- A camera under a clear dome looks out over a site robot's work. This mount holds both on top of an electronics box.
- Datum: the camera's axis on the box's top, x to the right, y forward.
- Box top: 2 mm sheet, reaching from x = −68 to +77 and forward to y = 48. M4 screws come up through it at x = −24 and +36, y = ±32. The camera's cable rises through a 20 mm hole on the axis.
- Camera: its base sits 70 mm up, with three M3 screws from below on a 44 mm circle, one of them on the +y side.
- Dome: glued down round the camera, 83 mm across its foot.
- Camera and dome weigh 175 g, with jolts of 5 g.
- Sun, rain, 0 to 40 °C.
- 20 a year.

Jolts put only 0.175 × 9.81 × 5 = 9 N on this part, so shape and price matter more than strength. Twenty a year would never pay for a mould. Printing in PA12 powder needs no tool, and it makes the hollow and the screw posts in one piece.

The body is a 96 x 88 mm hood, open below, with 4 mm walls and top. After the 2 mm chamfer the top still has a flat 84 mm deep, enough for the dome's 83 mm foot. A 6 mm high rim at the base widens it to 100 x 92 mm, inside the box's edges, and gives sealant a line to follow.

Nylon holds threads poorly, so four posts, 14 mm high and joined to the front and rear walls, take brass M4 inserts. Their 5 mm holes are 10 mm deep.

The open underside lets the camera's screws in before the hood goes on the box. The rear face has two shallow recesses.

CAD program (CadQuery, mm):

```python
"""Sensor mount."""

import math
import cadquery as cq

CLEAR = {3: 3.4, 4: 4.5, 5: 5.5, 6: 6.6, 8: 9, 10: 11, 16: 17.5}

SENSOR_SIZE = (96, 88, 70)
SENSOR_FEET = [(x, y) for x in (-24, 36) for y in (-32, 32)]
INSERT_LEN = 8


def block(length, width, height, r):
    """A block standing on its workplane, with rounded upright edges."""
    return (
        cq.Workplane("XY")
        .box(length, width, height, centered=(True, True, False))
        .edges("|Z")
        .fillet(r)
    )


def make_sensor_mount():
    x, y, high = SENSOR_SIZE[0] / 2, SENSOR_SIZE[1] / 2, SENSOR_SIZE[2]

    flange = block(2 * x + 4, 2 * y + 4, 6, 10)
    housing = block(2 * x, 2 * y, high - 6, 8).faces(">Z").chamfer(2).translate((0, 0, 6))
    cavity = block(2 * x - 8, 2 * y - 8, high - 4, 5)
    body = flange.union(housing).cut(cavity)

    for fx, fy in SENSOR_FEET:
        inner, outer = fy - math.copysign(7, fy), math.copysign(y - 2, fy)
        foot = block(14, abs(outer - inner), 14, 2)
        body = body.union(foot.translate((fx, (inner + outer) / 2, 0)))

    pocket = (
        cq.Workplane("XZ", origin=(0, 2 - y, 0))
        .polyline([(3, 16), (20, 16), (34, 20), (30, 30), (10, 30)])
        .close()
        .extrude(3)
        .edges("|Y and (not >Z)")
        .fillet(2)
        .edges("|Y and >Z")
        .fillet(4)
    )
    body = body.cut(pocket).cut(pocket.mirror("YZ"))

    return (
        body.faces("<Z")
        .workplane(origin=(0, 0, 0))
        .pushPoints(SENSOR_FEET)
        .hole(5, INSERT_LEN + 2)
        .faces(">Z")
        .workplane(origin=(0, 0, high))
        .polarArray(44 / 2, 90, 360, 3)
        .hole(CLEAR[3], 4)
        .faces(">Z")
        .workplane(origin=(0, 0, high))
        .hole(20, 4)
    )


result = make_sensor_mount()
```
